Batteries on our cargo drone are dropped in from above by hand. Two pegs under each one must guide it down and then stop it from sliding; a separate latch holds it down.

A battery weighs 10 kg. It stands on 5 mm runners, on the same tray floor as the pegs. It has a pair of round holes near each side, and the pegs enter one pair, 96.5 mm to one side of the battery's middle. They stand 120 mm apart, 69 mm one way along the battery from its middle and 51 the other. Measured up from that floor, each hole begins at 5 mm with a width of 14.8, tapers to 9.6 at 36, then runs straight to 43.

Under the peg lie 2 mm of tray, 2 mm of deck and a beam with an M5 thread, 12 mm deep. Tray and deck have 5.5 mm holes there, and the joint should clamp both.

Design for 3 g sideways, from hard landings and rough roads. We need 400 a year, for use in the wet.

The hole's taper suggests the peg: a cone from 15 mm at the foot to 9 mm at the top, 36 mm high. The small end finds the mouth with 2.9 mm to spare all round, and the play closes to 0.3 mm a side as the battery sits down.

A 5.5 mm hole runs right through for an M5 x 50 screw. It passes 36 mm of peg and 4 mm of sheet, and has 10 mm left in the beam, so one screw fixes the peg and clamps tray and deck. Its head is 8.5 mm across and 5 high. It stands on the 9 mm top, inside the straight part of the hole, and ends at 41 mm of the 43.

At 3 g the battery pushes with 294 N. Both pegs stand to one side of its middle, so a push along their line also twists it: each peg takes 147 N along the line and 294 x 96.5 / 120 = 236 N across it, together 278 N. A slanting push makes that 316 N at worst. At the middle of the contact, 20.5 mm up, that is 316 x 20.5 = 6.5 N m. To keep the whole 15 mm foot pressed down takes 3 kN of clamp, and an M5 screw gives 5 kN or more.

6061-T6 is light and strong enough, and the peg is a plain turned part with one taper and one hole.

The part in CadQuery (millimetres):

```python
"""Guide post. Two of them reach into each pack, so that its one latch holds it level."""

import cadquery as cq

CLEAR = {3: 3.4, 4: 4.5, 5: 5.5, 6: 6.6, 8: 9, 12: 13.5}
GUIDE_D = 15
GUIDE_TIP = 9
GUIDE_H = 36

post = (
    cq.Workplane("XZ")
    .polyline([(0, 0), (GUIDE_D / 2, 0), (GUIDE_TIP / 2, GUIDE_H), (0, GUIDE_H)])
    .close()
    .revolve(360, (0, 0, 0), (0, 1, 0))
    .faces(">Z")
    .workplane(origin=(0, 0, GUIDE_H))
    .hole(CLEAR[5])
)

result = post
```
